Three leads, 14, 12 and 6 mm thick, reach a robot's elbow in a 48 mm fabric sleeve and must be led through its side wall without kinking. Take the centre of the wall's 76 x 52 mm opening as origin, x along the longer side: M6 threads lie at (18, -37), (49, -37), (49, 37) and (-49, 24). The sleeve's axis runs parallel to the wall and 200 mm out from it, to clear the arm beneath, and leaves in the direction 218° from x. The sleeve's end, with a 50 mm rubber insert inside it, must be gripped there by a 20 mm wide band clamp that closes on 52 to 56 mm. The elbow swings 286° and tugs at the leads, in spatter and metal dust. We need 300 a year.

The path is a straight rise and a quarter bend, and a curved core for a mould wouldn't pay at 300 a year. So the guide is laser-sintered in PA12 as one piece.

A pipe of 60 mm outside and 48 mm bore rises 110 mm, then bends on a 90 mm radius, over 6 diameters of the thickest lead. That brings its axis to 200 mm from the wall. The mouth is thinned to 55 mm outside and 47 mm bore over 34 mm and slit in four, so the band clamp can close it on the sleeve and squeeze the insert onto the leads.

The foot is a 116 x 92 x 10 mm plate with a 4 mm fillet round the pipe. Its holes are 9.3 mm, to take steel compression sleeves; without them the M6 screws would slacken as the nylon creeps.

CAD program (build123d, mm):

```python
"""Harness guide."""

from build123d import *

SLEEVE = 48
GUIDE = (116, 92, 10)
SPOUT_D, SPOUT_BORE, SPOUT_RISE, SPOUT_BEND, SPOUT_SWING = 60, 48, 110, 90, 218
COLLET_D = 55
COLLET_LENGTH = 34
WAYS = {"+X": (1, 0, 0), "-X": (-1, 0, 0), "+Y": (0, 1, 0), "-Y": (0, -1, 0), "+Z": (0, 0, 1), "-Z": (0, 0, -1)}
DOWN = (Align.CENTER, Align.CENTER, Align.MAX)


def facing(way, x=0, y=0, z=0, turn=0):
    """A plane that looks that way."""
    plane = Plane((x, y, z), x_dir=(0, 1, 0) if "X" in way else (1, 0, 0), z_dir=WAYS[way])
    return Plane(plane.location * Rot(0, 0, turn))


def corners(w, h, at=(0, 0)):
    return [(at[0] + a * w / 2, at[1] + b * h / 2) for a, b in ((-1, -1), (1, -1), (1, 1), (-1, 1))]


def oblong(w, h, r, at=(0, 0)):
    return [(*p, r) for p in corners(w, h, at)]


GUIDE_HOLES = [(18, -37), (49, -37), (49, 37), (-49, 24)]
SPOUT = Plane(Rot(0, 0, SPOUT_SWING) * Pos(SPOUT_BEND, 0, SPOUT_RISE + SPOUT_BEND) * Rot(0, 90, 0))


def outline(points, plane=Plane.XY):
    """A face through corners (u, v) or (u, v, radius)."""
    area = sum(a[0] * b[1] - a[1] * b[0] for a, b in zip(points, [*points[1:], points[0]]))
    with BuildSketch() as sketch:
        Polygon(*[p[:2] for p in (points if area > 0 else points[::-1])], align=None)
        for p in points:
            if len(p) > 2:
                fillet(sketch.vertices().sort_by_distance((p[0], p[1], 0))[0], p[2])
    return plane * sketch.face()


def prism(points, plane, depth, mode=Mode.ADD, taper=0):
    return extrude(outline(points, plane), amount=depth, dir=plane.z_dir, taper=taper, mode=mode)


def spin(points, plane=Plane.XY, mode=Mode.ADD):
    """Revolves corners (radius, height) about the plane's normal."""
    return revolve(outline(points, Plane(plane.origin, x_dir=plane.x_dir, z_dir=-plane.y_dir)), axis=Axis(plane.origin, plane.z_dir), mode=mode)


def holes(plane, points, d, depth):
    with Locations(*[plane.location * Pos(*p) for p in points]):
        Cylinder(d / 2, depth, align=DOWN, mode=Mode.SUBTRACT)


knee = facing("+Z", z=SPOUT_RISE, turn=SPOUT_SWING)
with BuildPart() as guide:
    prism(oblong(*GUIDE[:2], 10), Plane.XY, GUIDE[2])
    for d, mode in ((SPOUT_D, Mode.ADD), (SPOUT_BORE, Mode.SUBTRACT)):
        with BuildSketch(mode=Mode.PRIVATE) as section:
            Circle(d / 2)
        extrude(knee * section.face(), amount=-SPOUT_RISE, mode=mode)
        revolve(knee * section.face(), axis=Axis(knee.from_local_coords((SPOUT_BEND, 0)), knee.y_dir), revolution_arc=90, mode=mode)
    fillet(guide.edges().filter_by(lambda e: e.geom_type == GeomType.CIRCLE and (e.arc_center - Vector(0, 0, GUIDE[2])).length < 0.1), 4)
    spin([(SPOUT_BORE / 2, 0), (COLLET_D / 2, 0), (COLLET_D / 2, COLLET_LENGTH, 1), (SLEEVE / 2 - 0.5, COLLET_LENGTH, 2), (SLEEVE / 2 - 0.5, 2)], SPOUT)
    for w, h in ((3, SPOUT_D), (SPOUT_D, 3)):
        prism(corners(w, h), SPOUT.offset(3), COLLET_LENGTH, Mode.SUBTRACT)
    holes(facing("+Z", z=GUIDE[2]), GUIDE_HOLES, 9.3, GUIDE[2])

result = guide.part
```
